Ballast plates hang on both sides of a lifter's tail, and two of these parts carry each pack. A pack has nine steel plates, each 20 mm thick and 11.2 kg, with 26 mm holes. It lies against a 6 mm side plate that has a 25.3 mm hole for this part. From the side plate's outer face the pack reaches 180 mm. It must be drawn tight and come off from outside with a spanner. Rough ground can treble the weight. The lifter works outdoors, and 480 pieces are needed a year.

Each piece carries half a pack, 50 kg or about 500 N, with its middle 90 mm out from the side plate. In 25 mm round bar that bends to 500 × 90 / 1,534 = 29 N/mm², or 88 when the ground trebles it. A 16 mm bar would reach about 335, close to the yield of S355.

Bright bar already has the right diameter, so it is only faced, chamfered by 1 mm at the outer end and 4 mm at the inner, and tapped, then welded into the side plate. The length is 179 mm: 6 for the side plate and 173 of the pack's 180. Because the end stops 7 mm short, a bolt and heavy washer press on the plates and not on the stud, even when the plates are thin. Hot-rolled 20 mm plate may be 0.6 mm thin, which takes up to 5.4 mm off nine. The side plate may lack another 0.4 mm and the stud be 0.5 mm too long, which makes 6.3 mm. A stud only 3 mm short would then meet the washer and leave the pack loose. The M12 thread is 26 mm deep, and it is masked when the frame is powder-coated.

The plates leave no room for a bead outside, and the inner end is flush, so only its chamfer takes weld. An M12 bolt drawn tight pulls with about 40 kN, which in the ring of a 1 mm chamfer would be 40,000 / (π × 25 × 1) = 509 N/mm², more than S355 bears. So the chamfer at the inner end is 4 mm, and is filled with weld from inside before the tail is closed. The bolt then causes 127 N/mm², and the trebled weight adds at most 135,000 / 1,963 = 69. Together that is 196, under the 205 at which S355 yields in shear.

The part in CadQuery (millimetres):

```python
"""Weight stud. z = 0 is the side plate's inner face, and z points out through the pack."""

import cadquery as cq

LEAD = 1  # lead-in chamfer
WELD_BEVEL = 4  # chamfer at the inner end, filled with weld
TAIL_T = 6
WEIGHT_T, WEIGHTS = 20, 9
WEIGHT_STUD_D = 25
STUD_THREAD = 26
STUD_SHORT = 7  # the studs end inside the pack, so that the bolts clamp it even when its plates are thin


def tapped(body, d, pitch, deep):
    """A blind thread, with its core hole three pitches deeper."""
    body = body.faces(">Z").workplane().hole(d, deep)
    return body.faces(">Z").workplane().hole(round(d - pitch, 1), deep + 3 * pitch)


long = TAIL_T + WEIGHTS * WEIGHT_T - STUD_SHORT
stud = (
    cq.Workplane("XY")
    .circle(WEIGHT_STUD_D / 2)
    .extrude(long)
    .faces("<Z")
    .edges()
    .chamfer(WELD_BEVEL)
    .faces(">Z")
    .edges()
    .chamfer(LEAD)
)

result = tapped(stud, 12, 1.75, STUD_THREAD)
```
